Water pressure tries to push the stainless stem of a butterfly valve out of the top of its body. This part holds the stem, also when the gearbox above has been taken off. Depths count from the body's top face.

- Stem: 21.95 mm diameter, with a neck of 18 mm diameter from 2.75 to 7.25 mm deep. It turns a quarter turn each stroke.
- Body: round recess of 49 mm diameter, with its floor 7 mm deep. Two tapped M4 holes in the floor lie 18 mm either side of the stem's axis.
- Nothing may stand higher than 3 mm below the top face, where the gearbox's spigot enters.
- The stem can be lowered into the body with this part already on it.
- Upward load: 0.6 kN at 16 bar, 0.9 kN in the 24 bar test.
- The valve may stand outdoors and get hosed down.
- We need 4,000 a year, one per valve.

A closed hole that passes over the 21.95 mm stem could not hold it. So this is a flat plate with a 19 mm slot, open to one side, that slides onto the 18 mm neck. Once both are lowered into the recess, its wall stands 0.5 mm from the plate's 48 mm rim, and the plate cannot slide off again.

The stem's shoulder overlaps the slot's edge by about 1.5 mm, on some 58 mm² in all. In the 24 bar test that makes 900 / 58 = 16 MPa, which is little for brass. I choose C260 because it does not rust and does not seize on the stainless stem as that turns.

The plate is 4 mm thick and fills the recess up to the 3 mm limit. Its two screws are countersunk to stay below that limit too. The countersinks are 2.25 mm deep and leave 1.75 mm of straight hole under them. One flat thickness suits laser cutting from sheet, followed by drilling and tumbling.

The part in CadQuery (millimetres):

```python
"""Retainer. The origin is on the stem's axis at the plate's underside, 7 mm below the body's top face; z points up."""

import cadquery as cq

RETAINER_D = 48
RETAINER_T = 4
RETAINER_X = 18
RETAINER_SLOT = 19

retainer = (
    cq.Workplane("XY")
    .circle(RETAINER_D / 2)
    .extrude(RETAINER_T)
    .moveTo(0, RETAINER_D / 4)
)

slot = (
    cq.Workplane("XY")
    .center(0, RETAINER_D / 4)
    .slot2D(RETAINER_D / 2 + RETAINER_SLOT, RETAINER_SLOT, 90)
    .extrude(RETAINER_T)
    .union(
        cq.Workplane("XY")
        .center(0, RETAINER_D / 2)
        .rect(RETAINER_SLOT, RETAINER_D / 2)
        .extrude(RETAINER_T)
    )
)

result = (
    retainer.cut(slot)
    .edges("|Z")
    .edges(">Y")
    .fillet(2)
    .faces(">Z")
    .workplane(origin=(0, 0, RETAINER_T))
    .pushPoints([(RETAINER_X, 0), (-RETAINER_X, 0)])
    .cskHole(4.5, 9, 90)
)
```
